- Base for a motor's speed controller on top of a drone's arm. It must also lead the controller's heat to a finned metal cover.
- Datum: the rotor axis, measured inward along the arm; heights from the arm tube's axis.
- It lies on two clamps, 33 mm wide and centred at 130 and 180 mm, whose tops are 29 mm up. Each has two M4 threads, 19 mm either side of the middle.
- The controller covers 116 to 194 mm and is 49 mm wide. It shares those four screws.
- The cover's rim is 74 mm wide from 110 to 228 mm, and 46 mm wide from 103 out to 78 mm; a neck 36 mm wide joins the two. Its four M3 screws are at 124 and 214 mm, 33 mm either side.
- Leads rise from the tube at 210 mm through a bushing for a 22 mm hole.
- Heat: about 65 W in hover. Spray and rain.
- 1,600 a year.

Everything that mates is flat, so the plate is a laser-cut blank without bends. It follows the cover's outline, but stays 46 mm wide past the neck, so the cover's rim beds on metal.

Heat sets the thickness. It leaves the controller's long sides and crosses 12.5 mm to the rim. With 3 mm of 5052-H32 the path is 2 x 78 x 3 = 468 mm², and 65 W raises it by 65 x 0.0125 / (138 x 0.000468) = 13 K. The same sheet resists farm chemicals well once anodised.

The four M4 holes are 4.5 mm clearance, so each screw passes through controller and plate into the clamp and presses all three together. The cover's M3 screws go into threads cut in the plate, six turns in 3 mm, so no nuts are needed underneath. The 22 mm hole takes the bushing that keeps the leads off the cut edge.

The part in CadQuery (millimetres):

```python
"""Controller plate. Carries the speed controller and spreads its heat to the cover.

x = 0 is the rotor axis and x runs outward, so places inward along the arm are negative; z = 0 is the plate's underside, 29 mm above the tube's axis.
"""

import cadquery as cq

SIDES = (1, -1)
LEAD_HOLE_X = -210
LEAD_BUSH_D = 22
ESC_CLAMP_X = (-180, -130)
ESC_SCREW_Y = 19
ESC_T = 3
ESC_FROM = -228
ESC_TO = -110
ESC_W = 74
HOOD_TO = -78
HOOD_W = 46
ESC_COVER_SCREWS = [(x, y) for x in (-214, -124) for y in (-33, 33)]

esc_plan = [(ESC_FROM, -ESC_W / 2), (ESC_TO, -ESC_W / 2), (ESC_TO, -HOOD_W / 2), (HOOD_TO, -HOOD_W / 2), (HOOD_TO, HOOD_W / 2),
            (ESC_TO, HOOD_W / 2), (ESC_TO, ESC_W / 2), (ESC_FROM, ESC_W / 2)]

plate = (
    cq.Workplane("XY")
    .polyline(esc_plan).close()
    .extrude(ESC_T)
    .edges("|Z and (not (<Y or >Y or >X))").fillet(2)
    .edges("|Z and (<Y or >Y)").fillet(6)
    .edges("|Z and >X").fillet(5)
)

plate = (
    plate.faces(">Z").workplane(origin=(0, 0, 0))
    .pushPoints([(LEAD_HOLE_X, 0)]).hole(LEAD_BUSH_D)
    .pushPoints([(x, side * ESC_SCREW_Y) for x in ESC_CLAMP_X for side in SIDES]).hole(4.5)
    .pushPoints(ESC_COVER_SCREWS).hole(3)  # M3
)

result = plate
```
